At the bottom of a vertical coolant pump, the volute gathers what the impeller throws out and turns it up into the riser. Measure from the pump's axis and the flat underside of the lid above; angles run anticlockwise from the riser, seen from above.

The lid is a spigot 143.9 mm across, with a shoulder 2.2 mm above its face. It has three M5 threads at radius 67.5 mm, at 90°, 210° and 320°. The riser's port, 28 mm across the radius and 23 mm along it, is centred 57 mm out.

The impeller is 104 mm across and turns clockwise. Its open vanes start 19.5 mm out and end 20.5 mm below the lid; its 17 mm end washer and screw reach 25 mm below.

Expect 150 l/min, 1.8 bar, and coolant at 70 °C with fines and chips. Blockages are cleared with hand tools. The pump passes a 152 mm opening; the tank floor is 62 mm below the lid. We build 3,000 a year.

Chips will get in, so the volute comes off with three M5 screws from below and bares the impeller. At 1.8 bar each screw carries about 0.18 × π × 72²/3 = 980 N. The lugs follow the lid's uneven threads, so the discharge can only land under the riser.

It is sand cast in iron, which stands up to the fines, open side up on one core that forms spiral and inlet with 2° of draft. At the floor the spiral widens clockwise from 54 mm radius, 2 mm off the impeller, to 67.5 mm, where a wall turns the flow upward.

A face 100 mm across is machined 0.5 mm under the vanes, so that little slips past their edges. The 42 mm inlet opens onto the vanes' inner ends. A 144 mm register centres the volute on the lid. Outside it measures 149 mm, and the screws seat 8.5 mm above the underside, so everything passes the tank opening.

The part in FreeCAD (millimetres):

```python
"""Volute. Heights count from its underside, 28 mm below the lid's; angles run anticlockwise from +x, opposite the riser."""

import math
import FreeCAD as App
import Part
from FreeCAD import Vector

SAND_STOCK = 2
POCKET_DRAFT = 2
M5_CLEAR = 5.5
WET_R, BOWL_R, BOWL_RIM = 74.5, 66.5, 5
JOINT_Z, ROOF_Z, REGISTER_R = 30, 28, 72
FLOOR_Z, WEAR_Z, WEAR_R, INLET_R = 5.5, 7, 50, 21
SPIRAL = [(54, 165), (56, 90), (58, 20), (59, -40), (59.5, -90), (64, -135), (67.5, -180)]  # radius, angle
LUG_ANGLES = (-90, 30, 140)  # uneven, so that the volute bolts on only with its channel under the riser
LUG_CIRCLE_R, LUG_W, LUG_Z, LUG_SEAT_Z, LUG_SEAT_D = 67.5, 16, 7, 8.5, 10.5


def tan(angle):
    return math.tan(math.radians(angle))


def polar(radius, angle):
    return Vector(radius * math.cos(math.radians(angle)), radius * math.sin(math.radians(angle)), 0)


def outline(arcs):
    """A closed wire of three-point arcs, with lines across the gaps."""
    edges = []
    for arc, following in zip(arcs, arcs[1:] + arcs[:1]):
        edges.append(Part.Arc(*arc).toShape())
        if (following[0] - arc[-1]).Length > 1e-6:
            edges.append(Part.LineSegment(arc[-1], following[0]).toShape())
    return Part.Wire(edges)


def relief_outline(start, end, inset):
    """The relief between the lugs at two angles, drawn about the centres of its corner rounds."""
    round_ = 4 - inset
    inner, outer = BOWL_R - 1 + 4, WET_R + 10 - 4
    inner_swing = math.degrees(math.asin((LUG_W / 2 + 4) / inner))
    outer_swing = math.degrees(math.asin((LUG_W / 2 + 4) / outer))
    a, b = start + inner_swing, end - inner_swing
    c, d = start + outer_swing, end - outer_swing
    middle = (start + end) / 2

    def at(radius, angle, direction):
        return polar(radius, angle) + polar(round_, direction)

    return outline([
        (at(inner, a, a + 180), at(inner, middle, middle + 180), at(inner, b, b + 180)),
        (at(inner, b, b + 180), at(inner, b, (b + end + 270) / 2), at(inner, b, end + 90)),
        (at(outer, d, end + 90), at(outer, d, (d + end + 90) / 2), at(outer, d, d)),
        (at(outer, d, d), at(outer, middle, middle), at(outer, c, c)),
        (at(outer, c, c), at(outer, c, (c + start - 90) / 2), at(outer, c, start - 90)),
        (at(inner, a, start - 90), at(inner, a, (a + start - 270) / 2), at(inner, a, a + 180)),
    ])


def lug_outline(inset):
    """The pocket under a lug on +x."""
    x0, x1, y = BOWL_R - 2.5 + 3, BOWL_R - 2.5 + 20 - 3, (LUG_W + 2) / 2 - 3
    corners = [(x1, y, 0), (x0, y, 90), (x0, -y, 180), (x1, -y, 270)]
    return outline([[Vector(cx, cy, 0) + polar(3 - inset, a + turn) for turn in (0, 45, 90)] for cx, cy, a in corners])


def volute_outside():
    lean = tan(POCKET_DRAFT)
    bowl = Part.makeCone(WET_R - JOINT_Z * lean, WET_R, JOINT_Z)

    # between the lugs the wall steps in, but for the discharge channel
    height = JOINT_Z - BOWL_RIM
    for start, end in zip(LUG_ANGLES, LUG_ANGLES[1:]):
        top = relief_outline(start, end, height * lean).translated(Vector(0, 0, height))
        relief = Part.makeLoft([relief_outline(start, end, 0), top], True, True)
        relief = relief.makeFillet(2.5, [e for e in relief.Edges if e.CenterOfMass.z > height - 0.01])
        bowl = bowl.cut(relief)

    top = lug_outline(LUG_Z * lean).translated(Vector(0, 0, LUG_Z))
    pocket = Part.makeLoft([lug_outline(0), top], True, True)
    for a in LUG_ANGLES:
        bowl = bowl.cut(pocket.rotated(Vector(0, 0, 0), Vector(0, 0, 1), a))

    bowl = bowl.removeSplitter().Solids[0]
    return bowl.makeFillet(2.5, [e for e in bowl.Edges if e.CenterOfMass.z < 0.01])


def volute_core():
    """Spiral."""
    points = [polar(*p) for p in SPIRAL]

    # under the riser
    corner = Vector(points[-1].x + 2, points[0].y, 0)
    turn = math.degrees((corner - points[-1]).getAngle(Vector(1, 0, 0)))
    centre = corner + Vector(10 * tan(turn / 2), -10, 0)
    riser = [centre + polar(10, 90 + a) for a in (turn, turn / 2, 0)]

    # the tongue
    circle = Part.Circle(*points[:3])
    hub = circle.Center
    y = points[0].y + 2
    centre = Vector(hub.x - math.sqrt((circle.Radius + 2) ** 2 - (y - hub.y) ** 2), y, 0)
    turn = math.degrees(math.atan2(hub.y - centre.y, hub.x - centre.x))
    tongue = [centre + polar(2, a) for a in (-90, (turn - 90) / 2, turn)]

    spiral = outline([(tongue[-1], points[1], points[2]), points[2:5], points[4:7], riser, tongue])
    top_z = JOINT_Z + SAND_STOCK
    top = spiral.makeOffset2D((top_z - FLOOR_Z) * tan(POCKET_DRAFT), join=2)
    core = Part.makeLoft([spiral.translated(Vector(0, 0, FLOOR_Z)), top.translated(Vector(0, 0, top_z))], True, True)
    core = core.makeFillet(2, [e for e in core.Edges if e.CenterOfMass.z < FLOOR_Z + 0.01])
    return core.cut(Part.makeCone(WEAR_R + 1, WEAR_R - 1, WEAR_Z + SAND_STOCK - FLOOR_Z, Vector(0, 0, FLOOR_Z)))


volute = volute_outside().cut(volute_core())
volute = volute.cut(Part.makeCylinder(INLET_R, JOINT_Z))
volute = volute.cut(Part.makeCylinder(WEAR_R + 1, JOINT_Z, Vector(0, 0, WEAR_Z)))
volute = volute.cut(Part.makeCylinder(REGISTER_R, JOINT_Z, Vector(0, 0, ROOF_Z)))
for a in LUG_ANGLES:
    place = polar(LUG_CIRCLE_R, a)
    volute = volute.cut(Part.makeCylinder(M5_CLEAR / 2, 2 * JOINT_Z, place))
    volute = volute.cut(Part.makeCylinder(LUG_SEAT_D / 2, LUG_SEAT_Z, place))

result = volute.removeSplitter()
Part.show(result)
```
